4,000 a year: a blind cap for the rear of a 25 mm air cylinder, at 10 bar and -20 to 80 °C. Take the inner face of its retaining ring as zero and count into the cylinder, in mm.

The ring is 23.6 inside, and the housing's rear face lies at -3.7; nothing may stand out of it. The housing is 27 wide to 1.0, then a 30 degree cone leads to a 26 seat. A 23 x 1.5 O-ring seals there. Air arrives from the side between 5.3 and 9.3.

The cap's inner face must lie at 6.8. The piston's pad, 11 to 17 across, lands on it with up to 1,600 N. A screw head 8.5 across sits in the middle of the piston and reaches 3.6 beyond that face when the pad is squeezed flat.

The screw head decides the middle of this cap. A pocket 11 mm across and 4 mm deep leaves 0.4 mm under the head with the pad fully flat, and the pad still lands on solid metal around it. A 19 mm boss, 3.2 mm high, brings the floor behind the pocket to 6 mm. It passes inside the retaining ring and stays 0.5 mm below the housing's rear face.

The outside locates and seals. A 26.8 mm rim is held between ring and cone with 0.2 mm of play, so that the ring can snap in. The 25.95 mm flange has a groove with its floor 1.2 mm below the 26 mm seat, which squeezes the O-ring by 20 %. The flange keeps its full width to 5.3 mm, where the air opening begins. Its tapered nose runs on to 5.95 mm, and from there a 20 mm neck lets air round to the piston.

All of it is concentric, so the cap is turned from 6061-T6 bar and then anodised.

The part in FreeCAD (millimetres):

```python
"""Rear cap. z = 0 is the retaining ring's inner face, and depths into the cylinder run toward -z."""

import math
import FreeCAD as App
import Part
from FreeCAD import Vector

STROKE = 25
EDGE_BREAK = 0.3
LEAD_ANGLE = 30  # lead-in for seals, and the cones of the caps
BODY_L = 71
MOUTH_D = 27  # holds the circlip groove, and lets a cap's O-ring (26.6) by untouched
REAR_RING_DEPTH = 2.5
MOUTH_PAST_RING = 1  # from the circlip's inner face to the cone
CAP_SEAT_D = 26  # the cap's O-ring seals here, and the air way opens further in
RING_T = 1.2
CORD_GROOVE_W, CORD_GROOVE_DEPTH = 2, 1.2  # the O-ring, squeezed 20 %; the depth counts from the seat
PISTON_L = 13
PAD_PROUD = 1.5
CAP_D, CAP_RIM_D = 25.95, 26.8  # the rim lies between the circlip and the cone of the mouth
CAP_PLAY = 0.2  # along the bore, so that the circlip snaps in
CAP_NOSE_D, CAP_NECK_D = 25.2, 20  # air passes round the neck
CAP_LAND = 2.5  # between the circlip's face and the O-ring
REAR_FLANGE_L = 5.3
CAP_BOSS_D = 19
REAR_BOSS_H = 3.2
POCKET_D, POCKET_DEPTH = 11, 4  # clears the head of the piston screw even with the pad squeezed flat
CHAMBER_FRONT = 19.5
LEAD_SLOPE = math.tan(math.radians(LEAD_ANGLE))
CAP_RIM_L = MOUTH_PAST_RING + (MOUTH_D - CAP_RIM_D) / 2 / LEAD_SLOPE - CAP_PLAY
CAP_CONE_L = (CAP_RIM_D - CAP_D) / 2 / LEAD_SLOPE
CAP_NOSE_L = (CAP_D - CAP_NOSE_D) / 2 / LEAD_SLOPE
CAP_GROOVE_D = CAP_SEAT_D - 2 * CORD_GROOVE_DEPTH
CHAMBER_REAR = CHAMBER_FRONT + STROKE + PISTON_L + 2 * PAD_PROUD
REAR_CAP_AT = BODY_L - REAR_RING_DEPTH - RING_T
REAR_CAP = {"boss": REAR_BOSS_H, "flange": REAR_FLANGE_L, "length": REAR_CAP_AT - CHAMBER_REAR}


def cap_section(cap):
    """Half section of an end cap. The circlip bears on z = 0, and the neck points into the cylinder."""
    boss, flange, length = cap["boss"], cap["flange"], cap["length"]
    nose = flange + CAP_NOSE_L
    points = [(0, boss), (0, -length), (CAP_NECK_D / 2 - EDGE_BREAK, -length), (CAP_NECK_D / 2, EDGE_BREAK - length), (CAP_NECK_D / 2, -nose),
              (CAP_NOSE_D / 2, -nose), (CAP_D / 2, -flange),
              (CAP_D / 2, -CAP_LAND - CORD_GROOVE_W), (CAP_GROOVE_D / 2, -CAP_LAND - CORD_GROOVE_W),
              (CAP_GROOVE_D / 2, -CAP_LAND), (CAP_D / 2, -CAP_LAND),
              (CAP_D / 2, -CAP_RIM_L - CAP_CONE_L), (CAP_RIM_D / 2, -CAP_RIM_L), (CAP_RIM_D / 2, 0),
              (CAP_BOSS_D / 2, 0), (CAP_BOSS_D / 2, boss - EDGE_BREAK), (CAP_BOSS_D / 2 - EDGE_BREAK, boss), (0, boss)]
    return Part.Face(Part.makePolygon([Vector(x, 0, z) for x, z in points]))


cap = cap_section(REAR_CAP).revolve(Vector(0, 0, 0), Vector(0, 0, 1), 360)
pocket = Part.makeCylinder(POCKET_D / 2, POCKET_DEPTH, Vector(0, 0, -REAR_CAP["length"]))

result = cap.cut(pocket)
Part.show(result)
```
